Under the 2 mm steel sump floor of a mist collector, an oil trap hangs from a pipe coupling of 44 mm outside diameter that butts against the floor round a 30 mm drain hole. Design the reinforcement that carries the coupling and passes a wrench's 80 N m, turning about a front-to-back axis, into the floor without an oil or air leak at 2.3 kPa of suction. Measured from the drain's axis, the floor's underside is flat for 60 mm to each side, the front wall is 137 mm away, and two 8 mm plug welds, dressed flush, lie 109 mm to front and back and 39 mm to opposite sides and are to be covered; 120 are needed a year.

The wrench's moment is what would tear a 2 mm floor. Taken by the coupling alone, 80 N m becomes 80 / 0.044 = 1.8 kN up on one side and down on the other. A plate 110 mm wide moves those forces out to its long edges, where they fall to 80 / 0.110 = 0.73 kN and are spread over 260 mm.

It is a flat piece of 5 mm mild steel, laser cut and seal-welded to the floor. The 110 mm width leaves 5 mm of flat floor on each side for the bead. The 260 mm length covers both plug welds with 17 mm beyond them, and ends 7 mm short of the front wall.

The 44.2 mm hole places the coupling with 0.2 mm of play and lets it reach the floor. A fillet weld all round then joins the coupling to the pad's underside: it passes the wrench's moment into the pad and closes the play to oil and air. Corners of 8 mm radius let the seal weld run round without a stop.

The part in build123d (millimetres):

```python
"""Drain pad. Seal-welded under the sump floor, over two dressed plug welds; it spreads the moment of a wrench on the trap."""

from build123d import *

HAND_R = 8
SLIP = 0.2
DRAIN_PAD_L, DRAIN_PAD_W, DRAIN_PAD_T = 260, 110, 5  # reinforces the floor round the drain's coupling
COUPLING_D = 44
CUT = Mode.SUBTRACT


def circles(plane, places, d):
    with BuildSketch(plane) as sketch:
        with Locations(*places):
            Circle(d / 2)
    return sketch.sketch


def rectangles(plane, places, w, h, r=0):
    with BuildSketch(plane) as sketch:
        with Locations(*places):
            RectangleRounded(w, h, r) if r else Rectangle(w, h)
    return sketch.sketch


def drill(plane, places, d, reach=10):
    """Round holes through all that lies within reach of the plane."""
    extrude(circles(plane, places, d), reach, both=True, mode=CUT)


with BuildPart() as piece:
    extrude(rectangles(Plane.XY, [(0, 0)], DRAIN_PAD_L, DRAIN_PAD_W, HAND_R), DRAIN_PAD_T)
    drill(Plane.XY, [(0, 0)], COUPLING_D + SLIP)

result = piece.part
```
